A compound gauge needs its scale: -0.1 to +0.2 MPa, a mark every 0.01 and zero easy to find.

Angles are anticlockwise from the right, centred on the pointer's axis. The pointer's end runs at 8.8 mm radius, clockwise from 225 degrees over 270 degrees, and zero is at 135. The dial lies on a flat bridge. Two M1 screws with 1.7 mm heads, 0.35 high, enter it 3.2 mm from the centre, at 20 and 200 degrees. The pointer's rear face is 1.2 mm in front of the bridge. Its hub's 1.6 mm pipe passes through the middle, and its 5.6 mm eye hides what lies behind.

The housing, bore 25.6 mm, slides over the dial later. A ring with a 24.4 mm bore then frames the view. Marks must last for years at -40 to 60 C. Make 3,000 a year.

The dial is laser cut from 0.5 mm 5052 aluminium, which is light, flat and takes paint. With the screw heads it leaves 0.35 mm below the pointer.

At 25 mm across it clears the housing by 0.3 mm a side, and its edge hides behind the framing ring. The 5.4 mm opening disappears under the pointer's eye. Two 1.2 mm wide notches run out from it for the screws, whose heads bear 0.25 mm on each side.

The span has 30 divisions of 9 degrees. Fine ticks are 0.3 mm wide and start at 8.8 mm radius, right at the pointer's end. Every fifth is longer and 0.5 mm wide. At zero a box, one division to each side, replaces the tick. All marks are engraved 0.125 mm deep and filled black on white paint, so they can't simply rub off. Marks alone wouldn't tell the reader that each is 0.01 MPa, or which side of the box is vacuum. So -0.1, 0, 0.1 and 0.2 stand upright beside their marks, 1.5 mm high and centred at 6 mm radius, which keeps them 0.4 mm clear of the marks. MPa stands in the open gap at the bottom, with capitals 2.1 mm high. All are built of straight bars 0.3 mm wide, like the fine ticks, and are engraved and filled like the marks.

The part in build123d (millimetres):

```python
"""Dial."""

from build123d import *

DIAL_HOLE = 5.4
DIAL_D, DIAL_T, NOTCH_W = 25, 0.5, 1.2
SWEEP, SCALE_START, ZERO = 270, 225, 135
DIVISIONS, MAJOR_EVERY = 30, 5
SCALE_R, MAJOR_R, MINOR_R, BOX_R = 10.1, 7.9, 8.8, 7.6
BOLD, BOX_LINE = 0.5, 0.4
FINE, ENGRAVED = 0.3, DIAL_T / 4  # one stroke of the engraving beam
SCREW_R = 3.2
SCREW_ANGLE = 20
DIVISION = SWEEP / DIVISIONS
SCALE_ARCS = [(SCALE_R, BOLD, SCALE_START - SWEEP / 2, SWEEP), (BOX_R + BOX_LINE, BOX_LINE, ZERO, 2 * DIVISION)]  # radius, width, middle, angle
FIGURE_R, UNIT_R = 6, 8
LABELS = [("-0.1", FIGURE_R, SCALE_START), ("0", FIGURE_R, ZERO), ("0.1", FIGURE_R, ZERO - SWEEP / 3),
          ("0.2", FIGURE_R, SCALE_START - SWEEP), ("MPa", UNIT_R, -90)]  # text, radius, angle
LETTERS = {  # each bar's left, bottom, width and height, in strokes of the beam
    "-": [(0, 2, 3, 1)],
    ".": [(0, 0, 1, 1)],
    "0": [(0, 0, 1, 5), (2, 0, 1, 5), (0, 0, 3, 1), (0, 4, 3, 1)],
    "1": [(1, 0, 1, 5), (0, 3, 2, 1)],
    "2": [(0, 0, 3, 1), (0, 2, 3, 1), (0, 4, 3, 1), (0, 0, 1, 3), (2, 2, 1, 3)],
    "M": [(0, 0, 1, 7), (4, 0, 1, 7), (0, 6, 5, 1), (2, 3, 1, 4)],
    "P": [(0, 0, 1, 7), (3, 3, 1, 4), (0, 3, 4, 1), (0, 6, 4, 1)],
    "a": [(0, 0, 4, 1), (0, 2, 4, 1), (0, 4, 4, 1), (0, 0, 1, 3), (3, 0, 1, 5)],
}


def fan(radius, middle, angle):
    with BuildSketch() as sketch:
        with BuildLine():
            arc = CenterArc((0, 0), radius, middle - angle / 2, angle)
            Polyline(arc @ 1, (0, 0), arc @ 0)
        make_face()
    return sketch.sketch


def ticks():
    """Angle, inner radius and width of each tick. The two beside zero are the sides of the zero box."""
    angles = [SCALE_START - k * DIVISION for k in range(DIVISIONS + 1)]
    return [(angle, *((BOX_R, BOX_LINE) if abs(angle - ZERO) == DIVISION else (MINOR_R, FINE) if k % MAJOR_EVERY else (MAJOR_R, BOLD)))
            for k, angle in enumerate(angles) if angle != ZERO]


def lettering():
    """Middle, width and height of each bar of the figures and the unit."""
    bars = []
    for text, radius, angle in LABELS:
        line, start = [], 0
        for letter in text:
            line += [(start + x, y, w, h) for x, y, w, h in LETTERS[letter]]
            start = max(x + w for x, y, w, h in line) + 1
        size = Vector(start - 1, max(y + h for x, y, w, h in line))
        corner = Vector(radius, 0).rotate(Axis.Z, angle) - size * (FINE / 2)
        bars += [(corner + Vector(x + w / 2, y + h / 2) * FINE, w * FINE, h * FINE) for x, y, w, h in line]
    return bars


with BuildPart() as dial:
    with BuildSketch():
        Circle(DIAL_D / 2)
        Circle(DIAL_HOLE / 2, mode=Mode.SUBTRACT)
        SlotCenterToCenter(2 * SCREW_R, NOTCH_W, SCREW_ANGLE, mode=Mode.SUBTRACT)
    extrude(amount=DIAL_T)
    with BuildSketch(Plane.XY.offset(DIAL_T)):
        for radius, width, middle, angle in SCALE_ARCS:
            add(fan(radius, middle, angle))
            Circle(radius - width, mode=Mode.SUBTRACT)
        for angle, inner, width in ticks():
            with PolarLocations(inner, 1, angle):
                Rectangle(SCALE_R - inner, width, align=(Align.MIN, Align.CENTER))
        for middle, width, height in lettering():
            with Locations(middle):
                Rectangle(width, height)
    extrude(amount=-ENGRAVED, mode=Mode.SUBTRACT)

result = dial.part
```
